Two battery packs lie side by side in the base of an indoor robot and must not lift or rattle when it crosses a door sill. Each is 78 mm wide, 200 long and 75 high and weighs 2.4 kg; together they span x -78 to 78, and their tops are 76 mm above the plane on which this part stands. A foam pad 3 mm thick goes between the packs and the part. Four M5 threads in the floor wait at x ±96, y ±10 from the packs' middle. Allow for a jolt of 2 g, which is a net lift of 47 N. An electronics tray hangs 88 mm above the standing plane, and moving suspension parts begin at x ±125. The air is dry to damp. One per robot, 100 a year.

A hold-down with straight legs and two feet is one strip of sheet with four bends, so it is laser-cut and bent from 1.5 mm DC01 and zinc plated against damp.

Inside it measures 157.4 mm across, which leaves 0.7 mm beside each pack, and 78 mm high. That is 2 mm over the packs, so the 3 mm foam is squeezed by a third and keeps them quiet. The top ends at 79.5 mm, well under the tray.

The width between two bends commonly varies by ±0.5 mm. With only 0.2 mm beside each pack, a strap could come out at 155.9 mm and not go over packs that measure 156. With 0.7 mm the narrowest strap measures 156.9 mm, and still leaves 0.9 mm for the packs' own tolerance.

The strip is 40 mm wide, enough for two screws in each foot. As a simple beam over 157 mm, the 47 N lift gives 0.92 N m and about 61 MPa, and the legs stiffen it further.

The feet reach to x ±106. Their holes are 6.5 mm for M5 screws, because four bends in a row add up their errors; the 9.5 mm screw heads still cover them.

The part in FreeCAD (millimetres):

```python
"""Battery strap."""

import FreeCAD as App
import Part
from FreeCAD import Vector


def corners(x, y, at=(0, 0)):
    return [(at[0] + i * x, at[1] + j * y) for i in SIDES for j in SIDES]


SIDES = (1, -1)
STRAP_GAP = 0.7  # beside each pack: the width between two bends varies by 0.5 either way
PACK_W = 78
PACK_H = 75
PACK_X = 39
MAT_T = 1
SHEET_T = 1.5
STRAP_SCREWS = corners(96, 10)
STRAP_H = MAT_T + PACK_H + 2


def bends(shape, heights):
    """The edges across the strap at its bends, at the given heights."""
    return [e for e in shape.Edges
            if abs(e.CenterOfMass.y) < 1e-4 and abs(e.CenterOfMass.x) < 100
            and any(abs(e.CenterOfMass.z - h) < 1e-4 for h in heights)]


x, top = PACK_X + PACK_W / 2 + STRAP_GAP, STRAP_H
near = [(-106, 0), (-x, 0), (-x, top), (x, top), (x, 0), (106, 0)]
far = [(106, SHEET_T), (x + SHEET_T, SHEET_T), (x + SHEET_T, top + SHEET_T),
       (-x - SHEET_T, top + SHEET_T), (-x - SHEET_T, SHEET_T), (-106, SHEET_T)]
points = [Vector(u, -20, v) for u, v in near + far]
p = Part.Face(Part.makePolygon(points + points[:1])).extrude(Vector(0, 40, 0))

# inside radius SHEET_T, outside radius one sheet more
p = p.makeFillet(2 * SHEET_T, bends(p, (0, top + SHEET_T)))
p = p.makeFillet(SHEET_T, bends(p, (SHEET_T, top)))

p = p.cut([Part.makeCylinder(6.5 / 2, SHEET_T, Vector(u, v, 0)) for u, v in STRAP_SCREWS])

result = p
Part.show(result)
```
